Please design the middle housing of a 60 mm square servo motor. It holds the stator and centres a bracket at each end.

Datum: motor axis and front joint face; seen from behind, x runs right and y up. The rear joint face is 20.5 mm behind. The steel stator is 55 mm across and 20 mm long, and starts 2 mm behind the datum. Twelve lugs, 1.9 mm across and 3 mm long, point forward from it at radius 26.2. Each bracket has a bore of 56.87 mm, 3.8 mm deep. Four M3 screws pass at (-16.2, 26.7) and its quarter turns; a 2 mm dowel, 3 mm deep, enters each face at (-16.2, -26.7). A socket's tongue, 10.9 mm wide, runs 3.5 mm back from the rear joint face at the top.

Stay inside the 60 mm square, with the corners open beyond 19.3 mm from both centre lines for bolts; the inner corner of each opening is rounded to 5.5 mm. Torque is 2.23 N m, at up to 100 °C. 100,000 a year.

The section is the same all along, so I extrude it in 6063-T6 and saw it. The seat, its stop and both spigots are then turned in one chucking, on a centre-drive lathe that grips the outside and reaches both ends, which keeps the two brackets on one axis.

Aluminium grows away from steel, so the shrink fit must survive heat. I bore 0.08 mm under the stator. At 100 °C, 11e-6 x 55 x 80 = 0.05 mm is lost and 0.03 mm stays. With a wall of about 2 mm that still presses with nearly 3 MPa, good for some 40 N m against 2.23.

The stack lands on a 1 mm ledge, where the bore drops to 53 mm. Twelve 2 mm grooves through the ledge take the lugs and fix the stator's angle to the dowels. The spigots are 56.8 mm across and 3.5 mm long, which leaves room for the 0.05 mm that the shrink fit swells them. The rear one has an 11 mm slot for the tongue.

CAD program (FreeCAD, mm):

```python
"""Frame. The extruded middle of the body, shrunk onto the stator."""

import math
import FreeCAD as App
import Part
from FreeCAD import Vector

FLANGE = 60
FRAME_AT = 18
REAR_AT = 38.5
FRAME_L = REAR_AT - FRAME_AT
RELIEF, RELIEF_R, EDGE_CHAMFER, SEAM = 19.3, 5.5, 0.6, 0.3
FRAME_INSET = 0.25  # the frame is flush with the drafted ends of the brackets
SCREW_ALONG, SCREW_OUT = 16.2, 26.7  # body screws lie on one side of each corner; the dowel lies on the other side of one
LEAD_IN = 0.3
CLEARANCE = {2: 2.4, 3: 3.4}
DRILL_POINT = 140
DOWEL_D = 2
DOWEL_DRILL = 1.8
DOWEL_DEPTH = 3
DOWEL_DRILLED = 3.7
SLOTS = 12
STATOR_OD = 55
STACK_AT = 20
SHRINK_FIT = 0.08
SPIGOT_D = 56.8
SPIGOT_L = 3.5
STOP_BORE, STOP_RELIEF, STOP_RELIEF_L = 53, 0.2, 1.2
LUG_AT = 26.2
LUG_GROOVE_D = 2
TONGUE_SLOT_W = 11


def polar(radius, angle):
    return radius * math.cos(math.radians(angle)), radius * math.sin(math.radians(angle))


def turned(point, angle):
    """A point of the plane, turned about the origin."""
    c, s = polar(1, angle)
    return point[0] * c - point[1] * s, point[0] * s + point[1] * c


def slope(length, angle):
    return length * math.tan(math.radians(angle))


QUARTERS = (0, 90, 180, 270)
BODY_SCREWS = [turned((-SCREW_ALONG, SCREW_OUT), a) for a in QUARTERS]
COVER_SCREWS = [turned((SCREW_ALONG, SCREW_OUT), a) for a in QUARTERS]
DOWEL_AT = COVER_SCREWS[2]


def revolved(points):
    """A round feature whose half section runs through (radius, z) points."""
    section = Part.makePolygon([Vector(r, 0, z) for r, z in points + points[:1]])
    return Part.Face(section).revolve(Vector(0, 0, 0), Vector(0, 0, 1), 360)


def drill_point(d):
    return slope(d / 2, 90 - DRILL_POINT / 2)


def blind_hole(d, depth, drill, drill_depth):
    """A tapped or reamed hole, down from z = 0, with the drilled hole under it."""
    return revolved([(0, 0), (d / 2, 0), (d / 2, -depth), (drill / 2, -depth), (drill / 2, -drill_depth), (0, -drill_depth - drill_point(drill))])


def mouths(points, z, toward):
    """Places for holes in a face at z that looks toward +z or -z."""
    return [App.Placement(Vector(x, y, z), App.Rotation(Vector(1, 0, 0), 0 if toward > 0 else 180)) for x, y in points]


def body_outline(z, inset=0):
    """The square with relieved corners that brackets and frame share."""
    half, relief, radius = FLANGE / 2 - inset, RELIEF - inset, RELIEF_R + inset
    centre = relief + radius
    middle = centre - radius * math.sqrt(0.5)
    corner = [
        (half, relief - EDGE_CHAMFER),
        (half - EDGE_CHAMFER, relief),
        (centre, relief),
        (middle, middle),
        (relief, centre),
        (relief, half - EDGE_CHAMFER),
        (relief - EDGE_CHAMFER, half),
    ]
    edges = []
    for angle in QUARTERS:
        p = [Vector(*turned(point, angle), z) for point in corner]
        following = Vector(*turned(corner[0], angle + 90), z)
        edges += [
            Part.LineSegment(p[0], p[1]).toShape(),
            Part.LineSegment(p[1], p[2]).toShape(),
            Part.Arc(p[2], p[3], p[4]).toShape(),
            Part.LineSegment(p[4], p[5]).toShape(),
            Part.LineSegment(p[5], p[6]).toShape(),
            Part.LineSegment(p[6], following).toShape(),
        ]
    return Part.Face(Part.Wire(edges))


def frame_bore():
    """(radius, z) from the rear end to the stack's stop, with a relief in the corner."""
    bore, stop, end = (STATOR_OD - SHRINK_FIT) / 2, STACK_AT - FRAME_AT, FRAME_L + SPIGOT_L
    return [(bore + LEAD_IN, end), (bore, end - LEAD_IN), (bore, stop + STOP_RELIEF_L), (bore + STOP_RELIEF, stop + STOP_RELIEF_L / 3), (bore + STOP_RELIEF, stop), (STOP_BORE / 2, stop)]


def through_hole(d, x, y):
    return Part.makeCylinder(d / 2, FRAME_L + 2 * SPIGOT_L + 2, Vector(x, y, -SPIGOT_L - 1))


spigot, end = SPIGOT_D / 2, FRAME_L + SPIGOT_L
frame = body_outline(0, FRAME_INSET).extrude(Vector(0, 0, FRAME_L))
frame = frame.makeChamfer(SEAM, [e for e in frame.Edges if e.BoundBox.ZLength < 0.1])

# Spigots, seat of the stack, grooves for the lugs and slot for the socket
frame = frame.fuse(revolved([(0, -SPIGOT_L), (spigot - LEAD_IN, -SPIGOT_L), (spigot, LEAD_IN - SPIGOT_L), (spigot, end - LEAD_IN), (spigot - LEAD_IN, end), (0, end)])).removeSplitter()
frame = frame.cut(revolved([(0, end), *frame_bore(), (STOP_BORE / 2, -SPIGOT_L), (0, -SPIGOT_L)]))
cuts = [through_hole(LUG_GROOVE_D, *polar(LUG_AT, i * 360 / SLOTS)) for i in range(SLOTS)]
cuts.append(Part.makeBox(TONGUE_SLOT_W, FLANGE / 4, SPIGOT_L + 1, Vector(-TONGUE_SLOT_W / 2, spigot - FLANGE / 8, FRAME_L)))
cuts += [through_hole(CLEARANCE[3], x, y) for x, y in BODY_SCREWS]
dowel_hole = blind_hole(DOWEL_D, DOWEL_DEPTH, DOWEL_DRILL, DOWEL_DRILLED)
for place in mouths([DOWEL_AT], 0, -1) + mouths([DOWEL_AT], FRAME_L, 1):
    cuts.append(dowel_hole.transformed(place.toMatrix()))
for tool in cuts:
    frame = frame.cut(tool)

result = frame.removeSplitter()
Part.show(result)
```
